A toy robot's left foot houses one AA cell, up to 14.5 by 50.5 mm, and the on-off switch. From the ankle axis (right, forward, up, in mm): the cell lies lengthwise, its axis at −5.5 up. A snap-on sole closes the foot at −13, with 5 mm wide hooks at toe and heel that catch at −6.5, their faces 30.5 from a middle at −1.5 forward. The leg's fork has 3.5 mm holes on the axis and an arch 13.3 high; the foot must rock about 7° each way. The button's stem, 4.7 by 2.6, slides upright at (8.15, 18.5). It moves a bronze leaf held by a 2 mm screw at (10.9, −4) against a 1.5 mm stud at (8.1, 13.5). A child may pull hard on the button, or insert the cell backward, which must not reach the toe contact, 25.2 from that middle. Two leads leave upward. 100,000 a year.

The cell sets the size: a shell 31 mm wide and 66 mm long, moulded in ABS with 1.3 mm walls and open below, where everything but the button goes in.

Two 3.2 mm pegs on the sides turn in the fork. A rib on the instep before and behind the ankle meets the leg and ends the rocking, so no separate stop is needed.

At each end a slot takes a contact or a spring for the cell, and a window catches the sole's hook. Coin notches, 2.2 mm high, let the sole be prised off; the wider one marks the toe. At the toe two ribs stand about 0.6 mm proud of the contact. A plus pole's nub passes between them, a flat minus pole does not.

Bosses inside hold the leaf's screw and the stud. One rib keeps the leaf from turning, another guides the stem. A third lies 0.4 mm above the leaf's tip. The stem hooks under that tip, so a pull on the button bends the thin leaf up by that 0.4 mm, until the tip meets the rib, and from there passes through the tip into the shell.

The model, in build123d:

```python
"""Left foot."""

import math
from build123d import *

DRAFT = 0.6
WALL = 1.3
PLAY = 0.2
PIN_GRIP = 0.02
PILOT = 1.7
LEAF_SCREW = 5
FOOT = (15.5, 33, 24)
FOOT_MID = -1.5
FOOT_BASE = -13
ANKLE_D, ANKLE_END = 3.2, 17.4
FOOT_HOLE_AT, FOOT_HOLE_D, CRADLES = (0, -3.5), 5.2, (-16, 7)
INSTEP_RIB, INSTEP_TOPS = (11, 17, 20.6), (11.55, 11.2)  # one at toe and heel; they meet the leg and end the rocking
LATCH_W = 5
LATCH_Z = -6.5
LATCH_ROOM = 28
COIN_W, COIN_H = (17, 14), 2.2  # the wider notch marks the toe
CELL_D, CELL_L, CELL_Z = 14.3, 50.3, -5.5  # AA cell, IEC LR6
CONTACT_Y = 27
CONTACT_W = 9
CONTACT_Z = (-12.7, -0.8)
SLOT_RIB_Y, SLOT_RIB_Z = (CELL_L / 2 - 0.7, CELL_L / 2 + 0.1), -8  # at toe and heel; the toe's pass only the plus pole's nub, so a cell put in backward doesn't reach the contact
BEND_R = 0.6
BUTTON_AT = (8, 18.5)
BUTTON_SEAT = 7.6
STEM_X = (5.8, 7.4, 10.5)
STEM_T = 2.6
LEAF_X = 8.45
LEAF_Z = (-5, -0.6)
LEAF_SCREW_AT = (10.85, -4)
LEAF_TIP_Z = (-4.1, -2.9)
LEAF_STOP_Y, LEAF_STOP_GAP = (15.9, 17), 0.4  # a rib over the leaf's tip takes a pull on the button
LEAF_TAB_Z = LEAF_Z[0] - BEND_R
LEAF_ROOT = 2
STUD_D, STUD_Z, STUD_PRESS = 1.5, (-7.5, 2.5), 0.4  # the leaf is sprung against the stud
STUD_AT, STUD_BOSS_Z = (LEAF_X - STUD_D / 2 + STUD_PRESS, 13.5), -1.4


def winding(corners):
    """1 if the corners run counter-clockwise, else -1."""
    return 1 if sum(a[0] * b[1] - a[1] * b[0] for a, b in zip(corners, corners[1:] + corners[:1])) > 0 else -1


def outline(corners):
    """A flat face through corners (x, y), or (x, y, radius) where they are rounded."""
    corners, ends = corners[::winding(corners)], []
    for before, (x, y, *radius), after in zip(corners[-1:] + corners[:-1], corners, corners[1:] + corners[:1]):
        at = Vector(x, y)
        back, on = ((Vector(*p[:2]) - at).normalized() for p in (before, after))
        half = math.acos(max(-1, back.dot(on))) / 2
        r = radius[0] if radius else 0
        ends.append((at + back * (r / math.tan(half)), at + (back + on).normalized() * (r / math.sin(half) - r) if r else None, at + on * (r / math.tan(half))))
    edges = []
    for (start, crest, end), following in zip(ends, ends[1:] + ends[:1]):
        edges += [Edge.make_three_point_arc(start, crest, end)] if crest else []
        edges += [Edge.make_line(end, following[0])] if (end - following[0]).length > 1e-6 else []
    return upward(Face(Wire(edges)))


def upward(face):
    return face if face.normal_at().Z > 0 else -face


def rectangle(xs, ys, radius=0):
    return outline([(xs[0], ys[0], radius), (xs[1], ys[0], radius), (xs[1], ys[1], radius), (xs[0], ys[1], radius)])


def inset(corners, wall):
    """The corners of an outline, one wall further in."""
    moved = []
    for before, (x, y, *rest), after in zip(corners[-1:] + corners[:-1], corners, corners[1:] + corners[:1]):
        a, b = (Vector(p[1] - q[1], q[0] - p[0]).normalized() * winding(corners) for p, q in ((before, (x, y)), ((x, y), after)))
        way = (a + b) * (wall / (1 + a.dot(b)))
        moved.append((x + way.X, y + way.Y, *rest))
    return moved


def about(middle, width):
    return middle - width / 2, middle + width / 2


def prism(face, z0, z1, draft=0, on=Plane.XY):
    """The face extruded from z0 to z1, narrowing by the draft."""
    way = Vector(0, 0, abs(z1 - z0))
    solid = Solid.extrude_taper(face, way, draft) if draft else Solid.extrude(face, way)
    return on * Pos(0, 0, z0) * (solid if z1 > z0 else solid.mirror(Plane.XY))


def rod(at, d, z0, z1, draft=0, on=Plane.XY):
    """A round bar from z0 to z1, narrowing by the draft."""
    base, length = Plane((*at, z0), x_dir=(0.6, 0.8, 0), z_dir=(0, 0, z1 - z0)), abs(z1 - z0)
    return on * (Solid.make_cone(d / 2, d / 2 - length * math.tan(math.radians(draft)), length, base) if draft else Solid.make_cylinder(d / 2, length, base))


def turned(profile, at=(0, 0), on=Plane.XY):
    """The profile (radius, z) revolved about Z."""
    return on * Pos(*at) * Rot(0, 0, 53) * Solid.revolve(Plane.XZ * outline(profile), 360, Axis.Z)


def dome(corners, height, blunt, wall=0, crown=None):
    """A smooth shell's body: it rises with draft from a rounded outline to its crown. Fullness and bluntness: 0.71 an ellipse, 5 nearly square. With a wall: the room inside."""
    corners, height = inset(corners, wall), height - math.copysign(wall, height)
    spots = [Vector(*c[:2]) for c in corners]
    crown = Vector(*crown) if crown else sum(spots, Vector()) / len(spots)
    middles = [(a + b) / 2 for a, b in zip(spots[-1:] + spots[:-1], spots)]
    lean, up = abs(height) * math.tan(math.radians(2 * DRAFT)) / min((m - crown).length for m in middles), Vector(0, 0, height)
    faces, rim = [], []
    for start, corner, end, (_, _, full) in zip(middles, spots, middles[1:] + middles[:1], corners):
        net = [[p, p + (crown - p) * lean + up, crown + up] for p in (start, corner, end)]
        faces.append(Face.make_bezier_surface(net, [[w, w * blunt, w] for w in (1, full, 1)]))
        rim.append(Edge.make_bezier(start, corner, end, weights=[1, full, 1]))
    return Solid(Shell([*faces, Face(Wire(rim))]))


def lobe(size, wall=0, blunt=0.9, full=0.71):
    middle, across, along, turn, height = size
    corners = [(across, along, full), (-across, along, full), (-across, -along, full), (across, -along, full)]
    return Pos(*middle) * Rot(0, 0, turn) * dome(corners, height, blunt, wall)


def cut(*tools):
    for tool in tools:
        add(tool, mode=Mode.SUBTRACT)


def bore(at, d, z0, z1, on=Plane.XY, lead=0.3, draft=0):
    """A hole from z0 to z1, with a lead-in at z0."""
    way, end = math.copysign(lead, z1 - z0), d / 2 - abs(z1 - z0) * math.tan(math.radians(draft))
    return turned([(0, z0), (d / 2 + lead, z0), (d / 2, z0 + way), (end, z1), (0, z1)], at, on)


def pilot(at, z0, z1, lead=0.3):
    """The hole for a thread-forming screw."""
    return bore(at, PILOT, z0, z1, lead=lead, draft=DRAFT)


ACROSS = Plane.YZ  # in an upright view: sketches (forward, height), extruded to the right


def shoe(wall=0):
    return Pos(0, 0, FOOT_BASE) * lobe(((0, FOOT_MID), *FOOT[:2], 0, FOOT[2]), wall, 0.95, 1.32)


ENDS = [Pos(0, FOOT_MID) * Rot(0, 0, turn) for turn in (0, 180)]  # toe and heel


def latch_windows():
    return [end * prism(rectangle(about(0, LATCH_W + 0.8), (LATCH_ROOM - 0.1, 36)), 6, LATCH_Z, DRAFT) for end in ENDS]


def coin_notches():
    """For the coin that prises the sole off."""
    return [end * prism(rectangle(about(0, width), (29, 36)), FOOT_BASE - 1, FOOT_BASE + COIN_H) for end, width in zip(ENDS, COIN_W)]


def foot(extras=()):
    ribs, (start, crest, tail) = list(extras), INSTEP_RIB
    lead_in = prism(outline([(SLOT_RIB_Y[0], SLOT_RIB_Z), (SLOT_RIB_Y[1], SLOT_RIB_Z), (SLOT_RIB_Y[0], SLOT_RIB_Z + 1.6)]), -7, 7, on=ACROSS)
    for end, face in zip(ENDS, SLOT_RIB_Y):
        ribs.append(end * prism(rectangle((-3.6, 3.6), (CONTACT_Y - 0.1, LATCH_ROOM + 0.6)), 6, LATCH_Z, DRAFT))
        for side in (-1, 1):
            ribs.append(end * prism(rectangle(sorted((side * 3.1, side * 5.9)), (CONTACT_Y - 0.05, 28.6)), 6, CONTACT_Z[0], DRAFT))
            ribs.append(end * (prism(rectangle(sorted((side * 3.7, side * 5.9)), (face, CONTACT_Y + 1)), 6, SLOT_RIB_Z, DRAFT) - lead_in))
    cradles = [prism(rectangle((-5, 5), about(y, 1.3)), 12, 0, DRAFT) for y in CRADLES]
    with BuildPart() as shell:
        add(shoe())
        for end, top in zip(ENDS, INSTEP_TOPS):
            rib = outline([(start, 7), (start + 0.4, top, 0.4), (crest, top, 2), (tail, 9.2, 2), (tail + 1.1, 5)])
            add(end * prism(rib, -2, 2, on=ACROSS) & end * prism(rectangle((-1.2, 1.2), (0, 30)), 4, 14, 1))
        for side in (-1, 1):
            add(turned([(0, side * 12), (ANKLE_D / 2, side * 12), (ANKLE_D / 2, side * ANKLE_END, 0.9), (0, side * ANKLE_END)], on=ACROSS))
        cut(shoe(WALL) - ribs - [c - rod((0, CELL_Z), CELL_D + 0.5, -30, 30, on=Plane.XZ) for c in cradles])
        cut(*latch_windows(), *coin_notches(), rod(FOOT_HOLE_AT, FOOT_HOLE_D, 8, 14))
        for end in ENDS:
            cut(end * prism(rectangle(about(0, CONTACT_W + 0.1), (CONTACT_Y - 0.8, CONTACT_Y)), FOOT_BASE, CONTACT_Z[1]))  # slot for a contact
    return shell.part


def stem_hole():
    return prism(rectangle((STEM_X[0] - 0.1, STEM_X[2] + 0.1), about(BUTTON_AT[1], STEM_T + PLAY)), -3, BUTTON_SEAT + 1, -DRAFT)


backing = prism(rectangle((LEAF_X + 0.2, LEAF_X + 1.7), (LEAF_SCREW_AT[1], LEAF_ROOT)), 8, LEAF_Z[0], DRAFT)  # the leaf can't turn on its screw
guide = prism(rectangle((STEM_X[0] - 1.5, STEM_X[0] + 0.5), about(BUTTON_AT[1], STEM_T + 2.4)), 10, 1, DRAFT)  # the leaf can't tilt the stem
stop = prism(rectangle((LEAF_X, FOOT[0]), LEAF_STOP_Y), 5, LEAF_TIP_Z[1] + LEAF_STOP_GAP, DRAFT)
with BuildPart() as shell:
    add(foot([backing, guide, stop, rod(LEAF_SCREW_AT, 4.2, 8, LEAF_TAB_Z, DRAFT), rod(STUD_AT, 3.7, 10, STUD_BOSS_Z, DRAFT)]))
    add(prism(rectangle(about(BUTTON_AT[0], 9.6), about(BUTTON_AT[1], 8), 3.2), -9, BUTTON_SEAT, 4) - shoe(WALL / 2))
    cut(stem_hole(), pilot(LEAF_SCREW_AT, LEAF_TAB_Z, LEAF_TAB_Z + LEAF_SCREW + 0.6), bore(STUD_AT, STUD_D - PIN_GRIP, STUD_BOSS_Z, STUD_Z[1], lead=0.2))

result = shell.part
```
